- Holds the lower ends of two guide rods on a torch slide, and is the carriage's lower stop.
- Datum: midway between the rods, x forward, z = 0 at the spine's lower end.
- Spine above: x = -33 to -23, 40 wide, M4 threads from below at (-28, ±11).
- Rods: 8 mm, ground, at (0, ±20), ending at z = -7.5. Each has an M3 cross thread along x at z = -4. They must sit without play and come out for service.
- Tool holders pass in front, from x = 8 forward, between y = -16 and 16.
- Side force on either rod: about 50 N. The carriage lands with 17 N, on collars 13 across.
- It sits close to the cut: heat, sparks, dust. 1,000 a year.

Any play at the rods' lower ends shows directly at the torch. Pressed rods would have none, but would be hard to take out. Here each rod slides into a plain 8 mm hole, and an M3 screw from the front pulls it against the front wall of its seat. The 3.4 mm screw holes are drilled in a jig, at mid-height.

That sets the thickness: 8 mm leaves 2.3 mm of metal above and below each screw hole, and contains the rods' ends with 0.5 mm to spare. The screws sit at y = ±20, so heads under 6 mm across stay outside the tool holders' path.

The plate is milled from 6061, 40 mm wide at the spine and 54 mm at the rods, with 3 mm of wall outside each rod. Its flat top receives the carriage's collars. Two countersunk M4 screws from below leave nothing hanging toward the sheet. Black anodising protects the surface.

The part in build123d (millimetres):

```python
"""Head foot. Here z = 0 is its underside, 8 below the spine's lower end; FRONT is the way in from the front face, toward -x."""

import math
from build123d import *

ROD_D, ROD_Y, HEAD_W, HEAD_FRONT = 8, 20, 54, 8
SPINE_X = (-33, -23)
SPINE_W = 40
SPINE_SCREW_Y = 11
HEAD_FOOT_H = 8
ROD_SCREWS = [(HEAD_FRONT - 1, side * ROD_Y, HEAD_FOOT_H / 2) for side in (-1, 1)]
CLEAR = {2: 2.4, 3: 3.4, 4: 4.5, 5: 5.5, 6: 6.6, 8: 9}
UP = (0, 0, 1)
FRONT = (-1, 0, 0)
ON = (Align.CENTER, Align.CENTER, Align.MIN)


def facing(origin, way):
    """A place whose z axis points that way."""
    return Location(Plane(origin=origin, z_dir=way))


def outline(corners):
    """A sketch through corners (x, y) or (x, y, radius)."""
    with BuildSketch(mode=Mode.PRIVATE) as sketch:
        with BuildLine():
            ends = []
            for before, corner, after in zip(corners[-1:] + corners[:-1], corners, corners[1:] + corners[:1]):
                here = Vector(*corner[:2])
                if len(corner) == 2:
                    ends.append((here, here))
                    continue
                a, b = ((Vector(*p[:2]) - here).normalized() for p in (before, after))
                half = math.acos(a.dot(b)) / 2
                run = corner[2] / math.tan(half)
                ThreePointArc(here + a * run, here + (a + b).normalized() * (corner[2] / math.sin(half) - corner[2]), here + b * run)
                ends.append((here + a * run, here + b * run))
            for (_, start), (end, _) in zip(ends, ends[1:] + ends[:1]):
                if (end - start).length > 1e-6:
                    Line(start, end)
        make_face()
    return sketch.sketch


def both_sides(half):
    """Corners of an outline that is symmetric about the x axis."""
    return half + [(c[0], -c[1], *c[2:]) for c in reversed(half) if c[1]]


def hole(points, way, d, depth):
    with Locations(*[facing(p, way) for p in points]):
        Cylinder(d / 2, depth, align=ON, mode=Mode.SUBTRACT)


def countersink(points, way, d):
    with Locations(*[facing(p, way) for p in points]):
        Cone(d / 2, 0, d / 2, align=ON, mode=Mode.SUBTRACT)


def head_plate(thick):
    """The foot's plan, with the holes for its two screws into the spine."""
    with BuildPart() as part:
        extrude(outline(both_sides([(SPINE_X[0], SPINE_W / 2), (-12, HEAD_W / 2, 4), (HEAD_FRONT - 1, HEAD_W / 2, 4)])), thick, dir=UP)
        hole([(sum(SPINE_X) / 2, side * SPINE_SCREW_Y, 0) for side in (-1, 1)], UP, CLEAR[4], thick)
    return part.part


with BuildPart() as part:
    add(head_plate(HEAD_FOOT_H))
    countersink([(sum(SPINE_X) / 2, side * SPINE_SCREW_Y, 0) for side in (-1, 1)], UP, 8.96)
    hole([(0, side * ROD_Y, 0) for side in (-1, 1)], UP, ROD_D, HEAD_FOOT_H)
    hole(ROD_SCREWS, FRONT, CLEAR[3], HEAD_FRONT - 1)

result = part.part
```
